Inside the cast-resin pole of a 12 kV breaker, current must turn from a flexible link below into a round conductor that leaves toward the front. This part joins the two and is itself cast into the resin. Datum: the pole's axis, and the link's contact face as z = 0. The conductor's axis lies at z = 29; it ends in an M16 x 1.5 stub 20 mm long behind a 20 mm shoulder, which seats 45 mm from the pole's axis. The link is 6 mm thick and lies against the underside, held by an M8 screw 32 mm from the axis. Resin starts 21 mm from the axis and must cover the part's rear; the vacuum bottle begins at z = 61. It carries 630 A steadily and 20 kA for 4 s, and must not turn when the terminal outside is tightened. Three poles a breaker make 3,000 a year.

Two joints at right angles and a body that cannot turn in resin: a plain rectangular block does all of it. I saw it from copper flat bar, mill the underside flat for the link, round the edges, tap it and silver-plate it for the joints.

It is 30 mm wide, 20 mm deep and 43 mm high. The depth runs from 25 to 45 mm, so the conductor's shoulder seats on the front face, the stub is fully engaged, and 4 mm of resin covers the rear.

The smallest section on the current's way up is beside the M8 hole: 30 x 20 − 50 = 550 mm². That is 1.1 A/mm² at 630 A. At 20 kA it is 36 A/mm², which heats the copper by about 30 K in 4 s.

The M8 hole is 14 mm deep and ends 7 mm below the cross thread. Sharp edges buried in resin can start cracks as it shrinks, so the upright edges and those of the top are rounded by 2 mm. The underside's edges stay sharp where they lie flush with the resin: a rounding there would take from the link's contact and leave a thin lip of resin under it. But the front of the underside, which the link does not reach, stands in the curved resin wall, nearly 3 mm deep in the middle and 5.5 mm at the sides. So its front edge, both corners and the first 6 mm of its side edges are rounded by 2 mm too.

CAD program (CadQuery, mm):

```python
"""Conductor block. The link's contact face, z = 0 in the brief, lies at Z = 417 here; the pole's axis is X = Y = 0, and the front is toward -Y."""

import cadquery as cq

ARM_HIGH = 446
LEDGE_Z = 417
BLOCK_SIZE = (30, 20, 43)
BLOCK_ROUND = 2
FRONT_IN_WALL = 6  # the curved resin wall takes in the first 5.5 of the block's sides
BLOCK_Y = 35
LINK_SCREW_Y = 32
STEM_THREAD = 16


def conductor_block():
    """Its front, which stands in the resin wall, is rounded all over; behind it the underside's edges stay sharp for the link."""
    block = (
        cq.Workplane("XY", origin=(0, -BLOCK_Y, LEDGE_Z))
        .rect(*BLOCK_SIZE[:2])
        .extrude(BLOCK_SIZE[2])
    )
    wall = (
        cq.Workplane("XY", origin=(0, -BLOCK_Y - BLOCK_SIZE[1] / 2, LEDGE_Z))
        .box(2 * BLOCK_SIZE[0], 2 * FRONT_IN_WALL, 3 * BLOCK_SIZE[2])
    )
    front = block.edges().fillet(BLOCK_ROUND).intersect(wall)
    rear = block.edges("|Z or >Z").fillet(BLOCK_ROUND).cut(wall)
    return rear.union(front)


stem_hole = (
    cq.Workplane("XZ", origin=(0, -BLOCK_Y, ARM_HIGH))
    .circle(STEM_THREAD / 2)
    .extrude(BLOCK_SIZE[1], both=True)
)
link_screw_hole = (
    cq.Workplane("XY", origin=(0, -LINK_SCREW_Y, LEDGE_Z))
    .circle(8 / 2)
    .extrude(14)
)

result = conductor_block().cut(stem_hole).cut(link_screw_hole)
```
